For a woofer with a fixed tweeter post through its middle we need the moving diaphragm, 20,000 a year. Depths are measured back from the plane where the surround is glued.

The surround needs a flat land, 4 mm wide, out to 114 mm diameter. The coil's former, 25.8 mm in outer diameter, starts at depth 22 and is glued into the neck. A cloth seal from the post is glued to the front of the cone at depth 12.5, between 60 and 66 mm diameter. Air trapped behind that seal must reach the can behind the cone; its only other way is a 0.3 mm clearance round the 24.9 mm pole. The cone moves 3 mm each way in normal use. Keep it light, as its mass costs loudness.

Three glue joints at three depths fix the profile: a flat lip at the front, a flat ledge at 12.5 mm, and a neck from 23 to 26 mm, with straight cones between them. The ledge is 5 mm wide for a 3 mm joint, which leaves room for the 1.5 mm bends.

I form it hot from polycarbonate sheet, 0.3 mm thick. The area is about 112 cm², so it weighs about 4 g. The bends and the ledge stiffen the thin wall. The neck's 25.9 mm bore leaves 0.05 mm a side for glue and opens slightly forward, to leave the tool.

Four 8 mm vents lie in the inner cone, between neck and ledge. Together they open 201 mm², against some 24 mm² round the pole, so the air takes the easy way. They are drilled in a jig after forming and stay clear of both glue joints.

The part in CadQuery (millimetres):

```python
"""Cone. Its vents let the air behind the dust seal breathe into the can."""

import math
import cadquery as cq

DRAFT = 1
FORMER_D = 25.8
GLUE_PLAY = 0.1
CONE_D, CONE_T, CONE_LIP, CONE_DEPTH, CONE_BEND_R, NECK_L = 114, 0.3, 4, 23, 1.5, 3
CONE_VENTS, CONE_VENT_D = 4, 8  # under the dust seal
SEAL_OUT = 33
SEAL_LIP = 3
SEAL_Z = 12.5
NECK_R = (FORMER_D + GLUE_PLAY) / 2


def tan(degrees):
    return math.tan(math.radians(degrees))


def thin_wall(line, t, bend_r):
    """A round shell, t thick behind a line of (r, z) that runs outward."""
    points = [cq.Vector(r, z) for r, z in line]
    normals = [cq.Vector(a.y - b.y, b.x - a.x).normalized() for a, b in zip(points, points[1:])]
    front, back = [points[0]], [points[0] + normals[0] * t]
    for p, n, m in zip(points[1:], normals, normals[1:]):
        r = math.copysign(bend_r, n.cross(m).z)  # negative where the line turns right
        centre = p + (n + m) * (r / (1 + n.dot(m)))
        for d in (n, (n + m).normalized(), m):  # start, middle and end of the bend
            front.append(centre - d * r)
            back.append(centre - d * (r - t))
    front.append(points[-1])
    back.append(points[-1] + normals[-1] * t)

    profile = cq.Workplane("XZ").moveTo(back[0].x, back[0].y)
    for side in (front, back[::-1]):
        side = [(v.x, v.y) for v in side]
        profile = profile.lineTo(*side[0])
        for i in range(1, len(side) - 1, 3):
            profile = profile.lineTo(*side[i]).threePointArc(side[i + 1], side[i + 2])
        profile = profile.lineTo(*side[-1])
    return profile.close().revolve(360, (0, 0, 0), (0, 1, 0))


CONE_LINE = [(NECK_R, CONE_DEPTH + NECK_L), (NECK_R + NECK_L * tan(2 * DRAFT), CONE_DEPTH), (SEAL_OUT - SEAL_LIP - 1, SEAL_Z), (SEAL_OUT + 1, SEAL_Z),
             (CONE_D / 2 - CONE_LIP - 1, 0), (CONE_D / 2, 0)]

cone = thin_wall(CONE_LINE, CONE_T, CONE_BEND_R)

# The middle of each vent, square to the conical wall
(r0, z0), (r1, z1) = CONE_LINE[1:3]
vent_plane = cq.Plane(origin=((r0 + r1) / 2, 0, (z0 + z1) / 2), xDir=(r1 - r0, 0, z1 - z0), normal=(z0 - z1, 0, r1 - r0))
vent = cq.Workplane(vent_plane).circle(CONE_VENT_D / 2).extrude(5 * CONE_T, both=True)
for k in range(CONE_VENTS):
    cone = cone.cut(vent.rotate((0, 0, 0), (0, 0, 1), k * 360 / CONE_VENTS))

result = cone
```
